A drone motor needs its shaft: it carries the spinning bell and propeller in two ball bearings. Depths count along the axis from the face of the arm.

The bearings have 5 mm bores and sit at depth 2 to 7 and 22 to 27, with a loose spacer between their inner rings. A 0.5 mm shim lies behind the rear one. The shaft enters from the rear by hand, and both inner rings have to be clamped from the arm end, where the arm has a 9 mm hole. The bell's cap has a 5 mm bore from 30.5 to 35 and must stay fast. The propeller, 5 mm bore and hub 8.5 mm long, seats on the cap at 35 and is held by a standard M5 lock nut, 6.2 mm high.

Thrust is 16.5 N toward the arm, at 19,000 rpm. The cap drives the propeller through its seat. We need 1,200 a year, for outdoor use.

Thrust needs a shoulder, so the shaft has a 6.6 mm collar from 27.5 to 30.5. Its front pushes on the shim and rear bearing, and the propeller nut draws the cap against its back.

I choose 420 stainless, which hardens and resists rust. It is turned, threaded and tapped soft; then the journal and cap seat are hardened and ground. The journal has to slide into the bearings by hand. The bore of a normal 5 mm bearing may be as small as 4.992 mm, and a journal of 4.995 would then be 0.003 mm too thick. So it is drawn at 4.99 mm and ground to 4.988 to 4.991, which leaves 0.001 to 0.012 mm of play. A sharp corner between journal and collar can't be ground: the wheel leaves a radius, which would hold the shim off the collar. So the journal has a relief groove there, 0.1 mm deep, from 27.2 to 27.5, and the shim still sits on 0.2 mm of journal. The cap seat is 5.03 mm, for a press fit; the cap's bore has a 0.3 mm bevel at its mouth, which clears the wheel's radius there.

The front end stops at 2.5, half a millimetre inside the front bearing. A washer under an end screw then bears on the inner ring and not on the shaft, and clamps rings, spacer and shim against the collar. The hole is tapped M2.5, 6.5 mm deep, which leaves 1.2 mm of wall.

Behind the cap the stud is M5 x 0.8 from 40 to 51. The nut lies between 43.5 and 49.7, wholly on thread.

The model, in OpenSCAD:

```openscad
// Motor shaft. z = 0 is the face of the arm, and depth runs toward -z.

$fn = 96;
eps = 0.01;

STACK_AT = 12;
STACK_L = 15;
STACK_END = STACK_AT + STACK_L;
BREAK = 0.3;  // lead-ins
TIP_CHAMFER = 0.5;
BEARING_BORE = 5;
BEARING_W = 5;
BEARING_AT = [2, STACK_END - BEARING_W];
SHIM_T = 0.5;
// the shaft slides in by hand, and ends inside the front bearing, so that the end screw clamps both inner rings
SHAFT_SHORT = 0.5;
JOURNAL_PLAY = 0.01;
SHAFT_START = BEARING_AT[0] + SHAFT_SHORT;
JOURNAL_D = BEARING_BORE - JOURNAL_PLAY;  // journal ground to 4.988 to 4.991
// groove for the grinding wheel's edge, so that the shim bears on the collar
RELIEF_W = 0.3;
RELIEF_DEPTH = 0.1;
CAP_INSIDE = 30.5;
SHAFT_PRESS = 0.03;
SEAT = 35;
SHAFT_D = 5;
COLLAR_D = 6.6;  // the propeller nut draws the cap against the collar
SHAFT_END = 51;
END_SCREW_D = 2.5;
END_THREAD = 6.5;
END_DRILL = 2.05;
END_HOLE = 8.5;


// A round body from its [diameter, depth aft] corners.
module turned(outline) {
    rotate_extrude()
        polygon([for (p = outline) [p[0] / 2, -p[1]]]);
}

// A hole from depth start, running aft.
module bore(d, start, length) {
    translate([0, 0, -start - length])
        cylinder(d = d, h = length + eps);
}

module shaft() {
    start = SHAFT_START;
    collar = STACK_END + SHIM_T;
    seat = SHAFT_D + SHAFT_PRESS;
    c = BREAK;

    difference() {
        turned([
            [0, start],
            [JOURNAL_D - 2 * c, start],
            [JOURNAL_D, start + c],
            [JOURNAL_D, collar - RELIEF_W],
            [JOURNAL_D - 2 * RELIEF_DEPTH, collar - RELIEF_W],
            [JOURNAL_D - 2 * RELIEF_DEPTH, collar],
            [COLLAR_D, collar],
            [COLLAR_D, CAP_INSIDE],
            [seat, CAP_INSIDE],
            [seat, SEAT - 0.5],
            [SHAFT_D, SEAT],
            [SHAFT_D, SHAFT_END - TIP_CHAMFER],
            [SHAFT_D - 2 * TIP_CHAMFER, SHAFT_END],
            [0, SHAFT_END]
        ]);
        // tapped for the end screw
        bore(END_SCREW_D, start, END_THREAD);
        bore(END_DRILL, start, END_HOLE);
    }
}

shaft();
```
